The base of a teaching robot arm is a box, and this piece closes each of its two long sides, 120 pieces a year for indoor use. It stands between a floor plate and a top plate 183 mm apart, flush with the top plate's 222 mm edge; measured from the left end and the floor, both plates have M5 clearance holes at 7 and 123 mm and places for 5 mm dowels at 63 and 208 mm (on the back side only at 63), all 6 mm in from the outside face, while a 14 mm end wall butts against the inside at the left end with M5 threads 7 mm in and 41.5 and 141.5 mm up, and a sheet panel covers the right end with M4 holes 31.5 and 151.5 mm up, also 6 mm in. The drive can twist the top against the floor with 231 N m, shared by the two sides, 154 mm apart.

Screws and dowels enter the edges, so the edge sets the thickness. With 12 mm, a 5 mm hole on the centre line keeps 3.5 mm on each side. I mill the wall from 6061 plate as a plain rectangle of 222 x 183 mm.

The twist puts 231 / 0.154 = 1.5 kN along each wall. Even if a single 5 mm dowel took it all, its shear would be 76 MPa, and the screws' friction helps.

The top and bottom edges get the same pattern: two M5 threads, 12 mm deep, and two dowel holes. Turned over, the front wall is therefore the back wall, and one drawing and one jig serve both. The second dowel holes stay empty at the back.

Two counterbored holes at the left take the screws into the end wall, with their heads below the surface. Two M4 threads in the right edge hold the panel.

The model, in CadQuery:

```python
"""Long wall, drawn as the front one: its left end lies at x = -88, its lower edge on the floor plate at z = 15, and its outside face at y = -83."""

import math
import cadquery as cq

DOWEL_GRIP = 0.02
HEAD_SINK = 0.4
DRILL_POINT = 140
PITCH = {4: 0.7, 5: 0.8}
TAP_DRILL = {4: 3.3, 5: 4.2}
CLEARANCE = {5: 5.5}
COUNTERBORE = {5: 9.2}
STOCK_LENGTHS = (6, 8, 10, 12, 14, 16, 20, 25, 30, 35, 40, 45, 50)
BASE_X = 23
PLATE_T = 15
BOX_L, BOX_W, BOX_TOP = 222, 166, 218
TOP_T, WALL_T, END_T, PANEL_T = 20, 12, 14, 3
BOX_LEFT, BOX_RIGHT = BASE_X - BOX_L / 2, BASE_X + BOX_L / 2
WALL_TOP = BOX_TOP - TOP_T
WALL_H, WALL_MID = WALL_TOP - PLATE_T, (WALL_TOP + PLATE_T) / 2
WALL_Y, END_X = (BOX_W - WALL_T) / 2, BOX_LEFT + END_T / 2
WALL_SCREW_X, CORNER_SCREW_PITCH = 35, 100
WALL_DOWELS_X = (-25, 120)
PANEL_SCREW_PITCH = 120
UP = (0, 0, 1)
DOWN = (0, 0, -1)
RIGHT = (1, 0, 0)
BACK = (0, 1, 0)


def blind_holes(plane, points, d, depth, drill_d, drill_depth):
    tip = drill_d / 2 / math.tan(math.radians(DRILL_POINT / 2))
    hole = (
        cq.Workplane("XZ")
        .polyline([
            (0, 0),
            (d / 2, 0),
            (d / 2, -depth),
            (drill_d / 2, -depth),
            (drill_d / 2, -drill_depth),
            (0, -drill_depth - tip),
        ])
        .close()
        .revolve(360, (0, 0), (0, 1))
        .val()
    )
    return cq.Workplane(plane).pushPoints(points).eachpoint(lambda loc: hole.moved(loc), True)


def tapped_holes(plane, points, d, grip, bite=1.5):
    """Blind threads for screws that clamp this thickness."""
    length = next(n for n in STOCK_LENGTHS if n >= grip + bite * d - 0.01)
    tap_depth = math.ceil(2 * (length - grip + 1.5 * PITCH[d])) / 2
    return blind_holes(plane, points, d, tap_depth, TAP_DRILL[d], tap_depth + math.ceil(4 * PITCH[d]) / 2)


def press_holes(plane, points, d):
    pressed = d + 2
    return blind_holes(plane, points, d - DOWEL_GRIP, pressed + 0.5, d - 0.2, pressed + 1.5)


def make_long_wall():
    """The front wall; turned over, it is the back wall."""
    wall = (
        cq.Workplane("XZ", origin=(BASE_X, WALL_T - BOX_W / 2, WALL_MID))
        .rect(BOX_L, WALL_H)
        .extrude(WALL_T)
        .copyWorkplane(cq.Workplane("XZ", origin=(END_X, -BOX_W / 2, WALL_MID)))
        .pushPoints([(0, -CORNER_SCREW_PITCH / 2), (0, CORNER_SCREW_PITCH / 2)])
        .cboreHole(CLEARANCE[5], COUNTERBORE[5], 5 + HEAD_SINK)
    )

    top = cq.Plane(origin=(0, -WALL_Y, WALL_TOP), xDir=RIGHT, normal=UP)
    floor = cq.Plane(origin=(0, -WALL_Y, PLATE_T), xDir=RIGHT, normal=DOWN)
    for edge in (top, floor):
        wall = wall.cut(tapped_holes(edge, [(END_X, 0), (WALL_SCREW_X, 0)], 5, TOP_T - 5 - HEAD_SINK))
        wall = wall.cut(press_holes(edge, [(x, 0) for x in WALL_DOWELS_X], 5))

    side = cq.Plane(origin=(BOX_RIGHT, -WALL_Y, WALL_MID), xDir=BACK, normal=RIGHT)
    panel_points = [(0, -PANEL_SCREW_PITCH / 2), (0, PANEL_SCREW_PITCH / 2)]
    return wall.cut(tapped_holes(side, panel_points, 4, PANEL_T))


result = make_long_wall()
```
